Between the two seats of an aircraft stands a narrow console that holds the control stick and a display, and the pilot's hand leans on it. We need its side walls, 400 a year. Taking the floor's top face and the console's centreline as datum, the top plate is 116 mm wide and 1,140 mm long, and its underside is 214 mm up. The seats come within 75 mm of the centreline from about 70 mm above the floor. The floor has threaded M4 inserts 67 mm from the centreline, at mid-length and 530 mm either side of it. They are reached from above before the seats go in. The wall is joined permanently to the top plate and to an end plate at each end.

The wall has to meet the top plate, stand upright and screw to the floor, so I fold all three from one sheet of 1 mm 5052-H32. The top flange turns inward, 16 mm wide, and is welded under the plate, where no hand meets its edge. The foot turns outward, 20 mm wide, so the screws can be driven from above.

The web's outer face is flush with the plate's edge at 58 mm, which leaves 17 mm to the seat. The foot reaches 78 mm, but it lies flat on the floor, under the seat's edge.

Three 4.5 mm holes in the foot clear the M4 screws. They are symmetrical about mid-length, so one part turned end for end makes both walls. Both bends have a 2 mm inside radius.

The model, in OpenSCAD:

```openscad
// Console side.
//
// The floor's top face is at z = 902, the console's centreline at x = 0 and its mid-length at y = 0.

$fn = 96;

FLOOR = 902;
PANEL = 1;
CONSOLE = [58, 1120];
CONSOLE_Y = [-760, 380];
DESK = 4;
PASSED = 4.5;
eps = 0.5;

half = CONSOLE[0];
top = CONSOLE[1] - DESK;
foot = FLOOR + PANEL;
end = (CONSOLE_Y[1] - CONSOLE_Y[0]) / 2;

top_bend = 3;   // outside radius
foot_bend = 2;  // inside radius

function arc(centre, r, from, to, steps = $fn / 4) =
    [for (k = [0 : steps])
        let (a = from + (to - from) * k / steps)
        centre + r * [cos(a), sin(a)]];

// The section of the bent sheet, with z as its y.
module section() {
    top_centre = [half - top_bend, top - top_bend];
    foot_centre = [half + foot_bend, foot + foot_bend];
    polygon(concat(
        [[half - 16, top]],
        arc(top_centre, top_bend, 90, 0),
        arc(foot_centre, foot_bend, 180, 270),
        [[half + 20, foot], [half + 20, foot - PANEL]],
        arc(foot_centre, foot_bend + PANEL, 270, 180),
        arc(top_centre, top_bend - PANEL, 0, 90),
        [[half - 16, top - PANEL]]
    ));
}

module console_side() {
    difference() {
        rotate([90, 0, 0])
            linear_extrude(height = 2 * end, center = true)
                section();
        for (y = [-end + 40, 0, end - 40])
            translate([half + 9, y, FLOOR - eps])
                cylinder(d = PASSED, h = PANEL + 2 * eps);
    }
}

console_side();
```
